This housing joins two crossing shafts at a helicopter's tail; the datum is their crossing. From the front comes a bearing carrier with a 68 mm spigot, its flange 56 mm ahead, with M5 screws 36 mm sideways and 22 up and down; it brings in a bevel wheel about 62 mm across. The rotor shaft runs across: its 15 x 32 x 9 bearing starts 38 mm to the left, and a cap with a 44 mm spigot closes the right at 52 mm, with M4 screws on a 38 mm square. A servo bolts on 28 mm behind, with M4 screws 32 right and 8 left, 29 up and down. Two M4 screws on top, 20 mm ahead and 24 to each side, hold an antenna plate on spacers; two on the right, 45 mm ahead, one 12 down and one 10 up, hold a connector's clip. The rotor thrusts sideways with up to 194 N at 4,925 rpm; the gears run in grease, outdoors, and 20 are needed a year.

The gears mesh well only if the two bores cross squarely at the right point. Milling both from one block of 6061 ensures that, and 20 a year would not pay for a casting tool.

The block is 84 x 104 x 80 mm. Its front, rear and right faces lie where carrier, servo and cap need them. The height leaves 6 mm above and below the 68 mm bore. That bore stops 8 mm ahead of the datum, as the wheel needs no more.

The cross bore is 44 mm wide from the right, so the rotor shaft goes in with its pinion on. It ends in a 31.98 mm seat, a press fit for the left bearing, with a shoulder behind it and a 24 mm hole for the shaft. Behind the cross bore 6 mm of wall remains. The servo's threads are 9 mm deep, but they lie 29 mm up and down, clear of the bore.

Two M4 threads on top and two more on the right carry small fittings. The four edges that run fore and aft are rounded to 14 mm.

The part in FreeCAD (millimetres):

```python
"""Tail housing. Packed with gear grease; the bearings of both shafts are sealed"""

import FreeCAD as App
import Part
from FreeCAD import Vector

X, Y, Z = Vector(1, 0, 0), Vector(0, 1, 0), Vector(0, 0, 1)
SIDES = (-1, 1)  # right, left
THREAD_PITCH = {3: 0.5, 4: 0.7, 5: 0.8, 6: 1, 8: 1.25, 10: 1.5, 12: 1.75, 14: 2}


def rod(d, start, end):
    start, end = Vector(*start), Vector(*end)
    return Part.makeCylinder(d / 2, (end - start).Length, start, end - start)


def bore(shape, holes):
    """Cut blind tapped holes, each given as (at, along, d, depth)."""
    cutters = []
    for at, along, d, depth in holes:
        start = Vector(*at) - along
        pitch = THREAD_PITCH[d]
        thread = Part.makeCylinder(d / 2, depth + 1, start, along)
        drill = Part.makeCylinder((d - pitch) / 2, depth + 1 + 2 * pitch, start, along)
        cutters.append(thread.fuse(drill).removeSplitter())
    return shape.cut(cutters)


BOX_X = (-28, 56)
BOX_Y = 52
BOX_Z = 40
BOX_BORE = 68
BOX_CROSS = 44
LEFT_BEARING_Y = 38
TAIL_SEAT = 31.98
TAIL_CARRIER_SCREWS = [(u * 36, v * 22) for u in SIDES for v in SIDES]
CAP_SCREWS = [(u * 19, v * 19) for u in SIDES for v in SIDES]
TAIL_SERVO_SCREWS = [(y, v * 29) for y in (-32, 8) for v in SIDES]
PLUG_SCREWS = [(45, -12), (45, 10)]
BOX_HOLES = ([((BOX_X[1], y, z), -X, 5, 12) for y, z in TAIL_CARRIER_SCREWS]
             + [((x, -BOX_Y, z), Y, 4, 9) for x, z in CAP_SCREWS]
             + [((BOX_X[0], y, z), X, 4, 9) for y, z in TAIL_SERVO_SCREWS]
             + [((20, v * 24, BOX_Z), -Z, 4, 10) for v in SIDES])
PLUG_HOLES = [((x, -BOX_Y, z), Y, 4, 9) for x, z in PLUG_SCREWS]
BOX_HOLES = PLUG_HOLES + BOX_HOLES

box = Part.makeBox(BOX_X[1] - BOX_X[0], 2 * BOX_Y, 2 * BOX_Z, Vector(BOX_X[0], -BOX_Y, -BOX_Z))
box = box.makeFillet(14, [e for e in box.Edges if e.BoundBox.XLength > 1])
box = box.cut(rod(BOX_BORE, (8, 0, 0), (BOX_X[1], 0, 0)))

# cross bore, bearing seat and the opening behind it
box = box.cut(rod(BOX_CROSS, (0, -BOX_Y, 0), (0, LEFT_BEARING_Y - 1, 0)))
box = box.cut(rod(TAIL_SEAT, (0, -BOX_Y, 0), (0, LEFT_BEARING_Y + 9, 0)))
box = box.cut(rod(24, (0, -BOX_Y, 0), (0, BOX_Y, 0)))

box = bore(box, BOX_HOLES)

result = box
Part.show(result)
```
